A steering lock must know whether its key is in, and this small part tells it by pushing a 5 mm ball outward. It slides in a radial passage of the lock's plug, 6.1 mm long and 5.2 mm wide, which opens on one flat side of the keyway; the plug is 12.8 mm across and turns in a 13 mm bore. On the keyway's opposite flat side a rib stands 0.94 mm from the plug's axis; the key has a groove for it, 2.1 mm wide, along the middle of each flat side. Measured from the passage's front wall the ball's centre is 3.4 mm back, and the ball's inner side must stand 4.35 mm from the plug's axis without a key and 6.45 mm with it. The key is 2.4 mm thick and centred on the axis, its point thickens from 0.4 mm over 4 mm, and the ball presses back with 4 to 12 N; the parts are greased, and 50,000 are made a year.

The ball must move 2.1 mm, and the key's flat lies 1.2 mm off the axis. So at rest the feeler's crest reaches 0.9 mm past the axis, across the keyway, and the key pushes it back by exactly 2.1 mm. Without a key the ball can push the crest only 0.04 mm further, onto the rib opposite. The crest is 5 mm wide, so it bridges the key's groove.

The key's point meets an 18° ramp. Against 12 N that takes about 4 N before friction (12 x tan 18°), so the key still goes in easily. A steeper lead in front of the ramp brings the point onto it.

The back is rounded to 6.45 mm radius. With the key in, that curve is concentric with the plug and 0.05 mm inside the bore, so the plug can turn while the ball stays out.

At 5.9 x 5 mm the feeler has 0.2 mm of play each way. A key's point and a ball rub on it, so it is 16MnCr5, case-hardened to 58 HRC and blackened. Metal injection moulding forms the ramp and curve without milling.

The model, in CadQuery:

```python
"""Feeler. It lies across the keyway; lifted by the key's flat side, its round back is flush with the plug.

Drawn at rest, without a key. The plug's axis is the y axis; the key goes in toward +y and pushes the feeler toward -x.
The passage's front wall is at y = -39.4."""

from math import radians, tan
import cadquery as cq

FINE_DRAFT = 0.5
PLAY = 0.2
KEY_T = 2.4
FEELER_YS, FEELER_W, FEELER_R, FEELER_LIFT = (-39.3, -33.4), 5, 6.45, 2.1
FEELER_RAMP, FEELER_SLOPE = (-38.2, -34.9), 18
BALL_Y = -36

(front, rear), (foot, top), crest = FEELER_YS, FEELER_RAMP, FEELER_LIFT - KEY_T / 2
back = cq.Workplane("XZ", origin=(FEELER_LIFT, BALL_Y, 0)).circle(FEELER_R).extrude(5, both=True)
feeler = (
    cq.Workplane("XY")
    .polyline([
        (crest, rear),
        (crest, top),
        (crest - (top - foot) * tan(radians(FEELER_SLOPE)), foot),
        (-KEY_T / 2 - PLAY, front),
        (-FEELER_R, front),
        (-FEELER_R, rear),
    ])
    .close()
    .extrude(FEELER_W / 2, both=True, taper=FINE_DRAFT)
    .intersect(back)
)

result = feeler
```
